At the root of a drone's removable left wing, this rib meets the fuselage and carries the connections. Sizes in mm: x outward from the fuselage's face, y aft of the leading edge, z above the chord plane; the chord is 238. A 20 mm carbon sleeve, which slides over the joiner tube from the fuselage, passes at y 74, z 7.8, and an 8 mm pin at y 175, z 5.4, with up to 115 N across it. The next rib stands at x 46. A draw latch pulls the wing home; its screws are at x 6.5 and 32, y 40, on a floor at z 13.5, and it needs a recess 27 wide. A connector with a 53 x 12.5 flange, a 41.3 x 10.7 body and screws 47 apart sits at y 125, z 8. An airspeed sensor, 24 x 9 x 16, slides in at y 24.5, z 1.5. The 0.5 mm ABS skins are strained by 0.5% here and must not buckle. 120 a year, outdoors.

Everything that crosses the joint has to line up, so one piece holds it all. Sintered PA12 allows the recess, the windows and the thin inner webs together.

The face block is 9 mm thick round the bores, the connector and the sensor, and pocketed to 2 mm elsewhere. It stands 0.3 mm off the fuselage. Only the pads round sleeve and pin reach across, so the wing meets the fuselage in two defined places. The latch pulls at y 40, ahead of both, so it presses on the sleeve's pad alone; the joiner in the sleeve keeps the wing square, and the pin's pad stops it from swinging aft. The pin bears on about 9 mm of nylon; even at 1.4 times the 115 N, from its overhang, that is 2.2 MPa.

Behind the face, stringers 1 mm thick and 4 deep carry the skins as far as the next rib. They stand 14 apart, which leaves 13 free: the skin then buckles at 3.75 (0.5/13)² = 0.55%, just above the 0.5% expected. A hoop, 1.5 thick, joins their ends.

The latch's recess has a 1.5 mm floor and two 6 mm screw bosses. The connector's window has 0.5 mm each way to set it by.

CAD program (CadQuery, mm):

```python
"""Left root rib. Here x starts at the fuselage's middle, so the fuselage's face lies at x = 84 (ROOT_X)."""

import math
import cadquery as cq

SEAM = 0.3
BOND = 0.1
ROOT_X = 84
ROOT_CHORD, LEAD_SWEEP, TRAIL_SWEEP = 238, 2, 3.3
WING_FOIL = ((0, 2.1, 4.4, 6.4, 8.1, 9.2, 9.5, 9, 7.3, 4.2, 0), (0, 1.4, 2.2, 2.6, 2.7, 2.6, 2.3, 1.85, 1.3, 0.7, 0), 0.9)
SKIN = 0.5
CORE = SKIN + BOND  # cores and ribs lie this far under the outer surface
SPAR_Y, SPAR_Z, PIN_Y, PIN_Z, PIN_D = 74, 7.8, 175, 5.4, 8
SLEEVE_D = 20
RIB_X = 130
STRINGER_T = 1
BAY_STRINGER_Y = range(18, 230, 14)
ROOT_STRINGER = 4
NOSE_STRIP = 3.5
HOOP = (1.6, 3)  # thickness and depth of the hoop that ends the root's stringers; the glue line to the next rib takes 0.1 off the thickness
PLUG_Y = 125
PLUG_Z = 8
PLUG_SCREWS = 47
PLUG_FLANGE = (53, 12.5)
PLUG_BODY = (41.3, 10.7)
SENSOR, SENSOR_AT, SENSOR_WAY = (24, 9, 16), (24.5, 1.5), (112, -3.2)  # the airspeed sensor comes out of the root rib's face; its lead passes under the sleeve
LATCH_X, LATCH_Y, LATCH_W, LATCH_Z = (70, 126), 40, 27, 13.5  # the recess across the root's seam
LATCH_SCREW_X = (90.5, 116)
PILOT = 1.75
SIDES = (1, -1)  # upper and lower skin, or the connector's two ends


def tan(degrees):
    return math.tan(math.radians(degrees))


def faired(rows, at):
    """The row at `at` on natural cubic splines through the rows."""
    t = [r[0] for r in rows]
    h = [b - a for a, b in zip(t, t[1:])]
    k, out = min(max(sum(v <= at for v in t) - 1, 0), len(h) - 1), [at]
    for v in list(zip(*rows))[1:]:
        c, d, bend = [0], [0], [0] * len(t)
        for i in range(1, len(h)):
            pivot = 2 * (h[i - 1] + h[i]) - h[i - 1] * c[-1]
            c.append(h[i] / pivot)
            d.append((6 * ((v[i + 1] - v[i]) / h[i] - (v[i] - v[i - 1]) / h[i - 1]) - h[i - 1] * d[-1]) / pivot)
        for i in range(len(h) - 1, 0, -1):
            bend[i] = d[i] - c[i] * bend[i + 1]
        b = (at - t[k]) / h[k]
        out.append((1 - b) * v[k] + b * v[k + 1] + (((1 - b) ** 3 - 1 + b) * bend[k] + (b ** 3 - b) * bend[k + 1]) * h[k] ** 2 / 6)
    return out


def steps(a, b, count):
    return [a + (b - a) * k / count for k in range(count + 1)]


def foil_point(foil, u, chord, inset=0):
    """A point (along, up) of an aerofoil; u runs from -1 under the trailing edge round the nose to 1 above it."""
    upper, lower, tail = foil
    rows = [(k / 10, upper[k] if k > 0 else -lower[-k]) for k in range(-10, 11)]

    def on(w):
        return cq.Vector(chord * w * w, faired(rows, w)[1] * chord / 100 + tail * w * abs(w))

    along = (on(u + 0.001) - on(u - 0.001)).normalized()
    point = on(u) + cq.Vector(along.y, -along.x) * inset
    return point.x, point.y


def lead(x):
    return (x - ROOT_X) * tan(LEAD_SWEEP)


def trail(x):
    return ROOT_CHORD - (x - ROOT_X) * tan(TRAIL_SWEEP)


def wing_z(x, y, side=1):
    """Height of the wing's upper (1) or lower (-1) surface over the chord plane."""
    chord = trail(x) - lead(x)
    return foil_point(WING_FOIL, side * math.sqrt((y - lead(x)) / chord), chord)[1]


def wing_wire(x, inset=0, end=1, count=20):
    """An aerofoil section, cut off square at the share `end` of its chord."""
    chord = trail(x) - lead(x)
    spots = [foil_point(WING_FOIL, u, chord, inset) for u in steps(-math.sqrt(end), math.sqrt(end), count)]
    points = [cq.Vector(x, lead(x) + a, b) for a, b in spots]
    return cq.Wire.assembleEdges([
        cq.Edge.makeSpline(points, parameters=list(range(count + 1))),
        cq.Edge.makeLine(points[-1], points[0]),
    ])


def wing(x0, x1, inset=0, end=1):
    return cq.Workplane(obj=cq.Solid.makeLoft([wing_wire(x, inset, end) for x in (x0, x1)], True))


def block(x, y, z):
    """A box between two values on each axis."""
    middle = tuple(sum(v) / 2 for v in (x, y, z))
    return cq.Workplane("XY", origin=middle).box(*(abs(b - a) for a, b in (x, y, z)))


def post(a, b, d):
    """A round boss or bore from a to b."""
    axis = cq.Vector(*b) - cq.Vector(*a)
    return cq.Workplane(cq.Plane(origin=a, normal=axis)).circle(d / 2).extrude(axis.Length)


def latch_recess(z0, z1, grow=0):
    """The wing latch's recess, in the left wing's frame, raised from z0 to z1."""
    return (
        block(
            (LATCH_X[0] - grow, LATCH_X[1] + grow),
            (LATCH_Y - LATCH_W / 2 - grow, LATCH_Y + LATCH_W / 2 + grow),
            (z0, z1),
        )
        .edges("|Z and >X").fillet(12 + grow)
        .edges("|Z and <X").fillet(3 + grow)
    )


def plug_window(x, size):
    """Room for a root connector's flange or body, with 0.5 each way to set it by."""
    return block(x, (PLUG_Y - size[0] / 2 - 0.5, PLUG_Y + size[0] / 2 + 0.5), (PLUG_Z - size[1] / 2 - 0.5, PLUG_Z + size[1] / 2 + 0.5))


def stringers(x, places, faces, depth):
    """Thin webs along the span, under the upper (1) and over the lower (-1) skin; the wing's inside trims them."""
    webs = cq.Workplane()
    for y in places:
        for face in faces:
            webs = webs.union(block(x, (y - STRINGER_T / 2, y + STRINGER_T / 2), (wing_z(x[1], y, face) - face * (CORE + depth), face * 40)))
    return webs


def nose_strip(x):
    """It backs the seam between the two skins."""
    return (
        block((-1, x[1] - x[0] + 2), (-1, NOSE_STRIP), (-20, 20))
        .rotate((0, 0, 0), (0, 0, 1), LEAD_SWEEP)
        .translate((x[0], lead(x[0]), 0))
    )


def make_left_root_rib():
    face, (sensor_y, sensor_z), boss = ROOT_X + SEAM, SENSOR_AT, PLUG_FLANGE[0] / 2 + 1.5

    # flush in the upper skin's notch
    tray = wing(face, LATCH_X[1] + 5).intersect(latch_recess(LATCH_Z - 1.5, 40, 2 - BOND))

    pockets = cq.Workplane()
    for y in ((8, SPAR_Y - 13), (SPAR_Y + 13, PLUG_Y - boss), (PLUG_Y + boss, PIN_Y - 7), (PIN_Y + 7, ROOT_CHORD)):
        pockets = pockets.union(block((face + 2, face + 10), y, (-20, 30)))
    pockets = (
        pockets
        .cut(block((face, face + 11), (0, sensor_y + SENSOR[0] / 2 + 1.5), (-20, sensor_z + SENSOR[1] / 2 + 1.5)))
        .intersect(wing(face + 1, face + 11, CORE + 1.3, 0.9))
    )

    # its stringers carry both skins as far as the next rib, where a hoop joins their ends
    bay = (face + 1, RIB_X)
    opening = [(y, wing_z(RIB_X, y, side) - side * (CORE + HOOP[1])) for side in SIDES for y in BAY_STRINGER_Y[:-2][::-side]]
    cage = (
        cq.Workplane("YZ", origin=(RIB_X, 0, 0))
        .rect(2 * ROOT_CHORD, 60)
        .polyline(opening).close()
        .extrude(-HOOP[0])
        .union(block((ROOT_X, face + 9), (-10, ROOT_CHORD), (-25, 35)))
        .cut(pockets)
        .union(stringers(bay, BAY_STRINGER_Y, SIDES, ROOT_STRINGER))
        .union(nose_strip(bay))
        .cut(post((SENSOR_WAY[0], SPAR_Y - 2, SENSOR_WAY[1]), (SENSOR_WAY[0], SPAR_Y + 2, SENSOR_WAY[1]), 2.4))
    )

    p = wing(face, RIB_X - BOND, CORE, 0.98).intersect(cage).union(tray)
    for x in LATCH_SCREW_X:
        p = p.union(post((x, LATCH_Y, LATCH_Z - 8), (x, LATCH_Y, LATCH_Z - 1), 6))
        p = p.cut(post((x, LATCH_Y, LATCH_Z - 9), (x, LATCH_Y, LATCH_Z + 1), PILOT))
    p = p.cut(latch_recess(LATCH_Z, 40))
    for y, z, d in ((SPAR_Y, SPAR_Z, SLEEVE_D), (PIN_Y, PIN_Z, PIN_D)):
        p = p.union(post((ROOT_X, y, z), (face + 1, y, z), d + (3 if d == SLEEVE_D else 5.5)))  # only these pads touch the fuselage
        p = p.cut(post((ROOT_X, y, z), (RIB_X, y, z), d + 0.2))
    p = p.cut(cq.Workplane("XY", origin=(face, sensor_y, sensor_z)).box(2 * SENSOR[2] + 3, SENSOR[0] + 0.3, SENSOR[1] + 0.3))
    p = p.cut(plug_window((ROOT_X, ROOT_X + 1.5), PLUG_FLANGE))
    p = p.cut(plug_window((ROOT_X, face + 10), PLUG_BODY))
    for end in SIDES:
        y = PLUG_Y + end * PLUG_SCREWS / 2
        p = p.cut(post((ROOT_X, y, PLUG_Z), (face + 10, y, PLUG_Z), PILOT))
    return p


result = make_left_root_rib()
```
